Two parallel rods join the pistons of an air cylinder to its yoke and guide it. Design one; 10,000 are needed yearly. Datum: the rod's front end.

- Yoke: the end sits 3 mm deep in an 8.1 mm seat. An M5 screw reaches 13 mm into the rod, tightened to 3.5 N m. 3 mm of yoke lies under its head.
- While it is tightened, only 3 to 9 mm is free for a spanner.
- The rod seal's wiper starts at 12.1 mm when retracted. Bronze bushes of 8.00 mm bore follow.
- At 83.8 mm a collar, 2.8 mm thick with a 6 mm bore, must bear on the rod. The piston follows it: an 8.3 mm pocket 2 mm deep, a 6 mm bore to 4 mm, then M5 to 11.9 mm. An O-ring 5.5 x 1.5 in the pocket seals on the rod.
- Pull or push 650 N; sliding at 500 mm/s in moist air.

The rod slides in bronze and rubber in moist air, so it is stainless 303, turned at both ends and ground to 7.97 mm. That leaves 0.03 mm in the bushes.

At the front, the first 6 mm of the hole is plain, 5.3 mm wide, and the M5 thread starts behind it. With 3 mm of yoke the screw stretches over 9 mm, so settling costs it less preload. The end bears on about 22 mm², or 3,500 / 22 = 159 MPa. Flats 7 mm across run 7.5 mm and fade out in a 3 mm radius before the wiper. A 15 degree nose passes the seal.

At 83.8 mm a shoulder backs the collar. A 5.97 mm spigot, 6.5 mm long, centres collar and piston and carries the O-ring. Then come a 3.8 mm relief and the M5 thread, which ends flush with the piston at 98.5 mm.

CAD program (build123d, mm):

```python
"""Piston rod. Front end on z = 0."""

import math
from build123d import *

STROKE = 40
PITCH = {4: 0.7, 5: 0.8}
POINT = 140  # point angle of the drills
LEAD = 0.3  # lead-in chamfers
CLIP_GROOVE_W = 1.1
CLIP_EDGE = 2
YOKE_GAP = 6
SCREW_HOLE = 5.3
ROD_SEAT_DEPTH = 3
SCREW_M = 5
ROD_D, ROD_PLAY = 8, 0.03  # leaves 0.1 of shake each way at the extended yoke, and 0.07 degrees of roll
ROD_LEAD, ROD_LEAD_ANGLE = 0.8, 15  # passes the rod seal
ROD_FREE_DEPTH, ROD_TAP_DEPTH = 6, 14.5  # the thread begins deep in the rod, so that the yoke screw has 9 mm to stretch over
FLATS_AF, FLATS_L, FLATS_R = 7, 7.5, 3  # spanner flats; they run out in a radius that spares the rod seal
FRONT_L = 30.5
SPIGOT_D, SPIGOT_PLAY, SPIGOT_L = 6, 0.03, 6.5
PISTON_M, RELIEF_D, RELIEF_W = 5, 3.8, 1.6  # tightened to 1.2 N m with thread locker
LAND_W = 1
MAGNET_T = 3
MAGNET_PLAY = 0.2
GUIDE_STEP_W = 2.5
SEAL_GROOVE_W = 2.9
FLANGE_T = 1.5  # flange of the collar that bears on the rod
NECK_W = 0.8
BARB_W = 0.5
BUFFER_H = 2.5
GROOVE_END = CLIP_EDGE + CLIP_GROOVE_W
HUB_L = MAGNET_T + MAGNET_PLAY
COLLAR_H = NECK_W + BARB_W
SUPPORT_L = COLLAR_H + FLANGE_T
SEAL_GROOVE_AT = HUB_L + GUIDE_STEP_W + LAND_W
PISTON_BACK = SEAL_GROOVE_AT + SEAL_GROOVE_W + LAND_W
PISTON_L = PISTON_BACK + COLLAR_H
ROD_Y = -YOKE_GAP - ROD_SEAT_DEPTH
FRONT_Y = GROOVE_END
FLANGE_Y = FRONT_Y + FRONT_L + STROKE + BUFFER_H
SUPPORT_Y = FLANGE_Y - COLLAR_H
ROD_SHOULDER = SUPPORT_Y - ROD_Y
ROD_L = ROD_SHOULDER + SUPPORT_L + PISTON_L


def tap_drill(m):
    return m - PITCH[m]


def drill_depth(m, thread):
    """How deep the tap drill's full diameter goes for a blind thread."""
    return thread + 1.5 * PITCH[m]


def point_length(d):
    return d / 2 / math.tan(math.radians(POINT / 2))


def half_section(*corners):
    """The face to revolve about Z, through (diameter, z) corners."""
    with BuildSketch(Plane.XZ) as half:
        with BuildLine():
            Polyline(*[(d / 2, z) for d, z in corners], close=True)
        make_face()
    return half.sketch


def circles(builder, *places):
    """The round edges of a turned piece at these (diameter, z)."""
    return [e for e in builder.edges().filter_by(GeomType.CIRCLE) if any(abs(2 * e.radius - d) + abs(e.arc_center.Z - z) < 1e-4 for d, z in places)]


def blind_thread(m, depth, pointed=True):
    """A blind tapped hole that runs from the origin to -Z."""
    core, floor = tap_drill(m), drill_depth(m, depth)
    with BuildPart() as hole:
        revolve(half_section((0, 0), (m, 0), (m, -depth), (core, -depth), (core, -floor), (0, -floor - pointed * point_length(core))), Axis.Z)
    return hole.part


d, spigot, thread_at = ROD_D - ROD_PLAY, SPIGOT_D - SPIGOT_PLAY, ROD_SHOULDER + SPIGOT_L
nose = d - 2 * ROD_LEAD * math.tan(math.radians(ROD_LEAD_ANGLE))
with BuildPart() as rod:
    revolve(half_section((0, 0), (nose, 0), (d, ROD_LEAD), (d, ROD_SHOULDER), (spigot, ROD_SHOULDER), (spigot, thread_at), (RELIEF_D, thread_at),
                         (RELIEF_D, thread_at + RELIEF_W), (PISTON_M, thread_at + RELIEF_W), (PISTON_M, ROD_L), (0, ROD_L)), Axis.Z)
    chamfer(circles(rod, (spigot, thread_at)), LEAD)
    chamfer(circles(rod, (PISTON_M, ROD_L)), (PISTON_M - RELIEF_D) / 2)
    with Locations(Rotation(180, 0, 0)):
        add(blind_thread(SCREW_M, ROD_TAP_DEPTH), mode=Mode.SUBTRACT)
        Hole(SCREW_HOLE / 2, ROD_FREE_DEPTH)
    with BuildSketch(Plane.XZ):
        with GridLocations(FLATS_AF + ROD_D, 0, 2, 1):
            RectangleRounded(ROD_D, 2 * (FLATS_L + FLATS_R), FLATS_R)
    extrude(amount=ROD_D, both=True, mode=Mode.SUBTRACT)

result = rod.part
```
